A potentiometer reads the lean of a robot's neck: its 3 mm shaft is fixed in the end of the neck's pivot shaft, which carries the whole 13 g unit, and this part must keep the body from turning. The body seats 72 mm left of the neck's middle with an M6 × 0.75 bush, 6.5 mm long, and a 3 mm nut; a fixed 3 mm pin, parallel to the pivot, stands 18 mm behind and 5 mm above its axis, its holder begins 3.5 mm inward of the seat, and an upright plate lies 23.4 mm behind the axis. A drive belt bends the pivot shaft slightly, along a line 118° up from straight ahead, and this must neither load the potentiometer nor change its reading; two are needed a year.

If the body were screwed down, every bend of the pivot shaft would go into the potentiometer's small bearing. So the arm hangs on the potentiometer alone and touches the structure only at the pin.

The pin runs in a slot, 3.03 mm wide, with 1 mm of travel each way. I turn the slot to the belt's 118° line. The shaft can then move along that line while the arm keeps its angle. The 0.03 mm of play lets it turn by about 0.13°.

The arm is a 3 mm aluminium plate, 20 mm wide with a round nose, milled with its slot. Three millimetres fits the 3.5 mm in front of the pin's holder and leaves the nut its full thread on the bush. A 6.2 mm hole takes the bush. The tail stops 1 mm short of the upright plate.

The part in FreeCAD (millimetres):

```python
"""Neck pot arm."""

import math
import FreeCAD as App
import Part
from FreeCAD import Vector

SLOT_PLAY, SLOT_TRAVEL = 0.03, 1  # of a pin in the slot of a pot's arm: across it, and each way along it
POT_HOLE = 6.2

FLOOR_W = 127
PROFILE = 25.4
POST_Y = (FLOOR_W - PROFILE) / 2
CROSS_Y = POST_Y - PROFILE / 2
POT_BRACKET_T = 3
NECK_Y = 61.5
NECK_MOTOR_ANGLE = 118
FORK_BACK = CROSS_Y - NECK_Y
NECK_POT_X = -72
NECK_POT_FOOT = (9, 20)
NECK_POT_PIN = (3, 12)
NECK_POT_PIN_YZ = (-18, 5)


def polar(radius, degrees):
    return radius * math.cos(math.radians(degrees)), radius * math.sin(math.radians(degrees))


def slot(centre, d, degrees, depth, travel):
    """A hole that is drawn out by that much each way."""
    along = Vector(0, *polar(travel, degrees))
    tip = Vector(0, *polar(travel + d / 2, degrees))
    side = Vector(0, *polar(d / 2, degrees + 90))
    outline = Part.Wire([
        Part.LineSegment(centre - along - side, centre + along - side).toShape(),
        Part.Arc(centre + along - side, centre + tip, centre + along + side).toShape(),
        Part.LineSegment(centre + along + side, centre - along + side).toShape(),
        Part.Arc(centre - along + side, centre - tip, centre - along - side).toShape(),
    ])
    return Part.Face(outline).extrude(Vector(depth, 0, 0))


def arch(x, radius, reach):
    """A round nose about the x axis, whose straight flanks run that far toward -y."""
    low, high = Vector(x, 0, -radius), Vector(x, 0, radius)
    back = Vector(0, -reach, 0)
    outline = Part.Wire([
        Part.LineSegment(low + back, low).toShape(),
        Part.Arc(low, Vector(x, radius, 0), high).toShape(),
        Part.LineSegment(high, high + back).toShape(),
        Part.LineSegment(high + back, low + back).toShape(),
    ])
    return Part.Face(outline)


arm = arch(NECK_POT_X, NECK_POT_FOOT[1] / 2, -FORK_BACK - SLOT_TRAVEL).extrude(Vector(POT_BRACKET_T, 0, 0))
arm = arm.cut(Part.makeCylinder(POT_HOLE / 2, POT_BRACKET_T, Vector(NECK_POT_X, 0, 0), Vector(1, 0, 0)))
arm = arm.cut(slot(Vector(NECK_POT_X, *NECK_POT_PIN_YZ), NECK_POT_PIN[0] + SLOT_PLAY, NECK_MOTOR_ANGLE, POT_BRACKET_T, SLOT_TRAVEL))

result = arm
Part.show(result)
```
